Inside a robot's boxing glove there has to be a fist that fills the glove and passes blows to the arm. Distances run forward from the wrist's output face, on its axis.

- A metal core carries it: 48 mm across at the wrist, 130 mm long, narrowing by 0.75° a side. It is a tube, open in front, where its wall is 2 mm thick. Two ribs, above and below, are 7.5 mm wide and measure 57 mm over both.
- Each rib has M4 threads at 24 and 44 mm, square to its surface, for cap screws with heads 7 mm across and 4 mm high.
- The glove is an ordinary 10 oz one. Its lining grips a body about 56 mm wide and 65 to 68 mm high, from 12 to 160 mm.
- Wrist torque: 25 N m. In a fall, the robot's 352 N rest on the fist.
- It has to stay on when a glove is pulled off.
- Yearly need: 4,000.

A punch should meet something that gives, so the fist is solid natural rubber, moulded by injection to the shape that the glove grips. Fingers would add nothing inside a glove. In front of the core stand 30 mm of rubber, which take the blow; at the sides about 4 mm are enough, because the core carries the bending. The front bears on the core's rim and the ribs' ends, about 300 mm² in all: the robot's 352 N press the rubber there with 1.2 MPa.

The cavity copies the core and its ribs with 0.05 mm of play, so the fist slides on from the front. The ribs take the torque. They stand 4.5 mm proud over 118 mm of length, about 26 mm from the axis: 25 N m presses the rubber with 0.9 MPa.

Friction alone might let the fist come off with the glove. Four 7.1 mm holes let the screws in from outside, and their heads then fill the holes as pegs, just below the surface, where the lining can't catch on them.

CAD program (build123d, mm):

```python
"""Left hand."""

import functools
import math
from build123d import *

X, Y, Z = Vector(1, 0, 0), Vector(0, 1, 0), Vector(0, 0, 1)
DRAFT = 1.5
SLOPE = math.tan(math.radians(DRAFT))
STOCK = 0.5  # on cast faces that are machined
BOND = 0.05  # play round the core, on each side
CAP_HEAD = {2: 3.8, 2.5: 4.5, 3: 5.5, 4: 7, 5: 8.5, 6: 10}  # ISO 4762
CORE, CORE_KEYS, CORE_DRAFT = (48, 130, 37.4), (7.5, 57), 0.75  # diameter, length, bore at the hub; width, and height over both
HAND_SCREWS = (24, 44)  # along each key; their heads stand in the rubber as pegs
HAND = [(12, -28, 28, -32.5, 32.5, 2, 0), (50, -28, 28, -32.5, 32.5, 2.1, 0), (95, -27, 27, -33, 33, 2.3, 0), (160, -31, 26.5, -34, 34, 2.4, 0)]


def across(at, along, x_dir=None):
    """The plane through a point, square to a direction."""
    return Plane(origin=at, z_dir=along, x_dir=x_dir)


def rod(at, along, d, length, draft=0):
    """A round post or hole from a point; with draft it narrows on its way."""
    if not draft:
        return Solid.make_cylinder(d / 2, length, across(at, along))
    return Solid.make_cone(d / 2, d / 2 - length * math.tan(math.radians(draft)), length, across(at, along))


def pad(plane, width, height, radius, depth, draft=DRAFT):
    """A block with round corners that stands on the plane and narrows by the draft."""
    lean = depth * math.tan(math.radians(draft))
    outlines = []
    for z, less in ((0, 0), (depth, lean)):
        outline = Face.make_rect(width - 2 * less, height - 2 * less)
        outlines.append(plane.location * Pos(0, 0, z) * outline.fillet_2d(max(radius - less, 0.5), outline.vertices()).outer_wire())
    return Solid.make_loft(outlines, ruled=True)


def spot(axes, *sizes):
    return Vector(*(sizes[axes.index(name)] for name in "XYZ"))


TIP = math.radians(78)  # a round end turns so far before it is closed flat


def section(row, side, slope, axes):
    """The outline of a row. Fullness: 2 an ellipse, 3 full, 8 nearly square. Both halves lean in from the widest line by the draft."""
    s, u0, u1, v0, v1, above, below, mid, closing = row
    centre, half, edges = (u0 + u1) / 2, (u1 - u0) / 2, []
    for high, power in ((v1 - mid, above), (v0 - mid, below)):
        lean, corner = min(slope * abs(high), 0.5 * half), 2 ** (-1 / power)
        far = 1 - 0.208 * ((1 - corner) / 0.293) ** 2.5
        near = (16 * corner - 5 - 6 * far) / 4
        quarter = [(1, 0), (1, near), (far, far), (near, 1)]
        poles = [spot(axes, s - closing * SLOPE * side * high * b, centre + way * a * (half - lean * b), mid + high * b) for way, run in ((1, quarter), (-1, quarter[::-1])) for a, b in run]
        edges.append(Edge.make_bspline(poles, [0] * 5 + [1] * 3 + [2] * 5, 4))
    return Wire([edges[side < 0], Edge.make_line(spot(axes, s, u0, mid), spot(axes, s, u1, mid))] if side else edges)


def between(rows, s):
    """The row at s, on curves that pass through the given ones and never overshoot them."""
    rates = [[(v - u) / (b[0] - a[0]) for u, v in zip(a, b)] for a, b in zip(rows, rows[1:])]
    slopes = [rates[0], *([2 * p * q / (p + q) if p * q > 0 else 0 for p, q in zip(a, b)] for a, b in zip(rates, rates[1:])), rates[-1]]
    k = sum(row[0] < s for row in rows[1:-1])
    h = rows[k + 1][0] - rows[k][0]
    t = (s - rows[k][0]) / h
    return [(1 + 2 * t) * (1 - t) ** 2 * a + t * (1 - t) ** 2 * h * p + t * t * (3 - 2 * t) * b + t * t * (t - 1) * h * q for a, b, p, q in zip(rows[k], rows[k + 1], slopes[k], slopes[k + 1])]


def laid(rows, wall=0, start=None, end=None, **_):
    """Rows at even steps. An end is (depth, how): a "dome", a "barrel" (round as seen along the pull), a "roll" (round from the side) or "flat" with a round edge."""
    rows = [(*r[:5], *(r[5] if isinstance(r[5], tuple) else (r[5], r[5])), r[6]) for r in rows]
    near = [(rows[max(k - 1, 0)], rows[min(k + 1, len(rows) - 1)]) for k in range(len(rows))]
    rows = [(r[0], *(r[i] + wall * math.hypot(1, (b[i] - a[i]) / (b[0] - a[0])) * (1 if i % 2 else -1) for i in range(1, 5)), *r[5:]) for r, (a, b) in zip(rows, near)]
    first, last = rows[0][0] + (start[0] if start else -bool(wall)), rows[-1][0] - (end[0] if end else -bool(wall))
    lead, tail = (max(1.5 * how[0], (last - first) / 3) if how else 0 for how in (start, end))
    count, out = 16 + 6 * bool(start) + 6 * bool(end), []
    for i in range(count):
        run = first - lead + i * (last + tail - first + lead) / (count - 1)
        way, how, part = (-1, start, (first - run) / lead) if start and run < first else (1, end, (run - last) / tail) if end and run > last else (0, (wall, "dome"), 0)
        depth, angle = (how[0] - wall) / math.sin(TIP), TIP * part
        s, u0, u1, v0, v1, above, below, mid = between(rows, min(max(run, first), last) + way * depth * math.sin(angle))
        f, u = math.cos(angle), (u0 + u1) / 2
        fu, fv = {"dome": (f, f), "roll": (0.7 + 0.3 * f, f), "barrel": (f, 1 - (1 - f) ** 4 * 1.3), "flat": (1, 1)}[how[1]]
        edge = depth * (1 - f) * (how[1] == "flat")
        out.append((s, u + (u0 - u) * fu + edge, u + (u1 - u) * fu - edge, mid + (v0 - mid) * fv + edge, mid + (v1 - mid) * fv - edge, above, below, mid, way * part))
    return out


def body(rows, wall=0, start=None, end=None, side=0, axes="ZYX"):
    """A smooth solid through rows; axes names the ways along, across and high. With wall: the room inside, which runs past an open end. side: only the half above (1) or below (-1) the widest line."""
    rows = [(*r[:7], r[7] - side * bool(wall), r[8]) for r in laid(rows, wall, start, end)]
    near = [(rows[max(k - 1, 0)], rows[min(k + 1, len(rows) - 1)]) for k in range(len(rows))]
    steep = [min(math.hypot(1, max(abs(b[1] - a[1]), abs(b[2] - a[2])) / (b[0] - a[0])), 4) for a, b in near]
    return Solid.make_loft([section(r, side, SLOPE * s, axes) for r, s in zip(rows, steep)])


def other_side(part):
    with BuildPart() as mirrored:
        add(part, clean=False)
        mirror(about=Plane.XZ, mode=Mode.REPLACE)
    return mirrored.part


def core_outside(grow=0):
    (d, length, _), foot = CORE, X * -STOCK
    keys = pad(across(foot, X, Y), *(size + 2 * grow for size in CORE_KEYS), 1 + grow, length + STOCK, CORE_DRAFT)
    return rod(foot, X, d + 2 * grow, length + STOCK, CORE_DRAFT).fuse(keys)


def hand_screws():
    """Each screw's seat on a key, and its way out."""
    lean = math.tan(math.radians(CORE_DRAFT))
    return [(Vector(x, 0, way * (CORE_KEYS[1] / 2 - (x + STOCK) * lean)), Vector(lean, 0, way).normalized()) for way in (1, -1) for x in HAND_SCREWS]


@functools.cache
def make_hand(side):
    """A closed fist without its fingers"""
    if side < 0:
        return other_side(make_hand(1))
    with BuildPart() as hand:
        add(body(HAND, end=(22, "dome"), axes="XYZ"))
        add(core_outside(BOND), mode=Mode.SUBTRACT)
        add([rod(at - out, Z * out.Z, CAP_HEAD[4] + 0.1, 8, -1) for at, out in hand_screws()], mode=Mode.SUBTRACT)
    return hand.part


result = make_hand(1)
```
